This shaft carries a sewer camera head that rolls without end, with its wires passing through the middle; 150 a year. From the face where the head's thrust washer (52 mm across) bears, going back, come a 20 mm sealing sleeve of 15 mm bore (0 to 10 mm), two 15 mm bearings (11 to 18 and 24 to 31), a gear (31 to 44.5) with a 2 × 8 mm key and a circlip, and a fixed slip ring at 47.5 whose 8 mm rotor reaches in 8 mm, while a 10 mm plug, 12 mm long, starts 4 mm ahead. The head has a 50 mm recess 2.2 mm deep, in which the foot of the plug's socket stands 1.8 mm high and 26 mm across, an O-ring round it, and M3 threads at ±15 by ±26.5 mm, and it may bring a 2.7 kN frontal knock or 112 N across, 102 mm ahead.

The shaft must be hollow for the wires yet stiff under the overhung head. It is turned from stainless 303, flange and shaft in one piece, so the head runs true to the bearings.

The 70 mm flange is 4 mm thick. Its 49.96 mm spigot centres the head, and four countersunk M3 screws stay below the washer's plane. The frontal knock passes from flange to washer, not through the bearings.

One 14.99 mm diameter serves sleeve, bearings and gear, so everything slides on from the back. A key seat and a circlip groove hold the gear. The shaft ends 0.5 mm before the slip ring.

The bore is 8.3 mm, widened to 10.2 mm for the plug. The tube's worst section is where the plug's pocket ends: 112 N × 110 mm on a 15/10.2 mm tube (260 mm³) gives 47 MPa. The flange is loaded harder where it meets the shaft: 112 N × 100 mm gives about 3 × 11,200 / (π × 7.5 × 4²) = 89 MPa, still under half of the 303's yield of about 200 MPa.

CAD program (build123d, mm):

```python
"""Rotate shaft. z points back, and the face where the thrust washer bears is at z = -59."""

import math
from build123d import *

SIDES = (-1, 1)  # left, right
CUT = Mode.SUBTRACT
BRACKET_X = -11.5
HEAD_PLUG_D = 10
HEAD_PLUG_L = 12
SWIVEL_X = -127
FORK_REAR = 64
FLANGE_D = 70
FLANGE_T = 4
FLANGE_PILOT = 50
FLANGE_SCREWS = [(s * 15, t * 26.5) for s in SIDES for t in SIDES]
METRIC = {2: (0.4, 2.4, 4.3, 3.8, 1.5), 2.5: (0.45, 2.9, 5, 4.5, 2), 3: (0.5, 3.4, 6, 5.5, 2.5), 4: (0.7, 4.5, 7.5, 7, 3), 5: (0.8, 5.5, 9.5, 8.5, 4), 8: (1.25, 8.4, 15, 13, 6)}
SUNK = 0.1
BEARING_FIT = 0.01
X = Vector(1, 0, 0)


def outline(corners):
    """A face through corners (x, y) or (x, y, break): a positive break is a chamfer, a negative one a radius."""
    points, edges, ends = [Vector(*c[:2]) for c in corners], [], []
    for k, corner in enumerate(corners):
        here, size = points[k], corner[2] if len(corner) > 2 else 0
        back, on = (points[k - 1] - here).normalized(), (points[(k + 1) % len(points)] - here).normalized()
        half = math.radians(back.get_angle(on)) / 2
        leg = size if size >= 0 else -size / math.tan(half)
        ends.append((here + back * leg, here + on * leg))
        if size > 0:
            edges.append(Edge.make_line(*ends[-1]))
        if size < 0:
            edges.append(Edge.make_three_point_arc(ends[-1][0], here + (back + on).normalized() * -size * (1 / math.sin(half) - 1), ends[-1][1]))
    edges += [Edge.make_line(a[1], b[0]) for a, b in zip(ends, ends[1:] + ends[:1]) if (a[1] - b[0]).length > 1e-6]
    return Face(Wire(edges))


def belt(circles, grow=0):
    """The face inside a belt drawn anticlockwise round circles (x, y, r); it passes outside those with a negative r."""
    circles = [(Vector(x, y), r + grow) for x, y, r in circles]
    way = lambda a: Vector(math.cos(a), math.sin(a))
    normals = [math.atan2((q - p).Y, (q - p).X) - math.acos((r - s) / (q - p).length) for (p, r), (q, s) in zip(circles, circles[1:] + circles[:1])]
    edges = []
    for k, (centre, r) in enumerate(circles):
        a, b, (following, s) = normals[k - 1], normals[k], circles[(k + 1) % len(circles)]
        wrap = (b - a) % math.tau - (math.tau if r < 0 else 0)
        edges.append(Edge.make_three_point_arc(centre + way(a) * r, centre + way(a + wrap / 2) * r, centre + way(b) * r))
        edges.append(Edge.make_line(centre + way(b) * r, following + way(b) * s))
    return Face(Wire(edges))


def section(profile):
    """The half section of a round piece on z, from corners (diameter, z) or (diameter, z, break)."""
    return Plane.XZ * outline([(d / 2, *rest) for d, *rest in profile])


def countersunk(d, depth):
    top, hole = 2.24 * d + 2 * SUNK, METRIC[d][1]
    return Solid.revolve(section([(0, 0), (top, 0), (hole, (hole - top) / 2), (hole, -depth), (0, -depth)]), 360, Axis.Z)


def drill(tool, places):
    """Takes the tool's shape out of the part that is being built, at each place."""
    add([place * tool for place in places], mode=CUT)


def key_seat(width, length, floor, z):
    """The room of a round-ended key on the +x side of a shaft along z."""
    return Solid.extrude(Plane.YZ.offset(floor) * belt([(0, z + s * (length - width) / 2, width / 2) for s in SIDES]), X * 2 * width)


FLANGE_X = SWIVEL_X + FORK_REAR  # the flange's front face, which the head sits on
ROTATE_TEETH, ROTATE_KEY_X, ROTATE_JOURNAL, ROTATE_BORE = (-18.5, -14.5), -20, 15 - BEARING_FIT, 8.3  # the journal takes the sealing sleeve, the bearings and the gear
ROTATE_SHAFT = [(FLANGE_PILOT - 4, FLANGE_X - 2), (FLANGE_PILOT - 0.04, FLANGE_X - 2, 0.3), (FLANGE_PILOT - 0.04, FLANGE_X), (FLANGE_D, FLANGE_X), (FLANGE_D, FLANGE_X + FLANGE_T, 0.4),
                (ROTATE_JOURNAL, FLANGE_X + FLANGE_T), (ROTATE_JOURNAL, ROTATE_TEETH[1]), (14.3, ROTATE_TEETH[1]), (14.3, ROTATE_TEETH[1] + 1.1), (ROTATE_JOURNAL, ROTATE_TEETH[1] + 1.1),
                (ROTATE_JOURNAL, BRACKET_X - 0.5, 0.3), (ROTATE_BORE, BRACKET_X - 0.5, 0.3), (ROTATE_BORE, FLANGE_X + HEAD_PLUG_L), (HEAD_PLUG_D + 0.2, FLANGE_X + HEAD_PLUG_L), (HEAD_PLUG_D + 0.2, FLANGE_X, 0.5),
                (FLANGE_PILOT - 4, FLANGE_X)]

with BuildPart() as shaft:
    revolve(section(ROTATE_SHAFT), Axis.Z)
    add(key_seat(2, 8, 6.3, ROTATE_KEY_X), mode=CUT)
    drill(countersunk(3, FLANGE_T), [Pos(z, y, FLANGE_X + FLANGE_T) for y, z in FLANGE_SCREWS])

result = shaft.part
```
